The disc shuts a steam safety valve set to 10 bar, and must jump fully open once it starts to leak. Heights are above the seat, valve shut.

- Seat: flat ring, 12.5 to 14.5 mm in diameter, on a nozzle that widens to 18 mm at 2.5 mm below.
- Adjusting ring round the nozzle: top 21.5 mm in diameter, no higher than 2 mm below the seat.
- Guide: 13.5 mm bore from 7.5 to 23 mm. Its lower end, 18 mm in diameter, must stop the disc after 3.5 mm of lift.
- Spindle: 6 mm ball end with its tip at 6 mm. An M8 × 1.25 male band, 3.5 mm long, starts 5.8 mm above the tip. The disc must rock on the ball but stay captive.

The spindle pushes with 143 N shut and 224 N at full lift. Pressure in the outlet must not shift the setting; the space above the guide is vented. Steam to 200 °C. Make 2,000 a year.

Steam must push 224/143 = 1.6 times as hard at full lift as at opening. A lip 2 mm deep and 20.5 mm wide inside encloses 330 mm² against 143 mm² at the seat, and turns the jet down.

The shank is 13.4 mm, nearly as wide as the 13.5 mm sealing circle, so outlet pressure acts almost equally up and down. It leaves 0.1 mm of play in the guide; the hot disc takes up 0.04 mm of that. The head's back is at 4 mm, which gives 3.5 mm of lift.

The spindle's band screws through 6 mm of M8 thread into a recess of 9 mm diameter, where it is loose but can't fall out. The ball sits in a conical socket low in the disc, so the face finds the seat by itself.

Stainless steel 303 resists wet steam and turns well. I lap the face; a shallow recess, 10 mm wide, takes its middle out of the lapping.

The part in FreeCAD (millimetres):

```python
"""Disc. The spindle's foot is screwed through the top thread into the recess, where it is loose but captive."""

import math
import FreeCAD as App
import Part
from FreeCAD import Vector

FOOT_THREAD = (8, 1.25)
DISC_PLAY = 0.1  # a disc at steam heat has grown 0.04 in a cold guide
THROAT_D = 12.5
SEAT_D = 14.5
DISC_D, DISC_T, DISC_H, LIP_ROOT_D, LIP_D, LIP_H, DIMPLE_D, DIMPLE_H = 22, 4, 21.5, 17.5, 20.5, 2, 10, 0.5
SOCKET_D, SOCKET_Z, RECESS_D, RECESS_Z, RECESS_W = 6.8, 7.5, 9, 9.5, 6
SEAL_D = (THROAT_D + SEAT_D) / 2
SOCKET_TIP = SOCKET_Z - SOCKET_D / 2 / math.tan(math.radians(59))


def section(*corners):
    """Half the section of a round piece, from (diameter, z) corners, closed along the axis."""
    path = [(0, corners[0][1])] * (corners[0][0] > 0) + list(corners) + [(0, corners[-1][1])] * (corners[-1][0] > 0)
    points = [Vector(d / 2, 0, z) for d, z in path]
    return Part.Face(Part.makePolygon(points + points[:1]))


SHANK_D = SEAL_D - DISC_PLAY  # as wide as the sealing circle, so that pressure in the bowl neither opens nor shuts the disc
DISC_FACE = [(DIMPLE_D, DIMPLE_H), (DIMPLE_D, 0), (LIP_ROOT_D, 0), (LIP_D, -LIP_H)]  # the lip turns the jet down, which lifts the disc fully
DISC_SIDE = [(DISC_D - 0.4, -LIP_H), (DISC_D, 0.2 - LIP_H), (DISC_D, DISC_T - 1), (DISC_D - 2, DISC_T), (SHANK_D, DISC_T), (SHANK_D, DISC_H - 0.7), (SHANK_D - 1.4, DISC_H)]

disc = section(*DISC_FACE, *DISC_SIDE).revolve(Vector(0, 0, 0), Vector(0, 0, 1), 360)
socket = section((0, SOCKET_TIP), (SOCKET_D, SOCKET_Z), (SOCKET_D, RECESS_Z), (RECESS_D, RECESS_Z), (RECESS_D, RECESS_Z + RECESS_W),
                 (FOOT_THREAD[0], RECESS_Z + RECESS_W), (FOOT_THREAD[0], DISC_H)).revolve(Vector(0, 0, 0), Vector(0, 0, 1), 360)

result = disc.cut(socket)
Part.show(result)
```
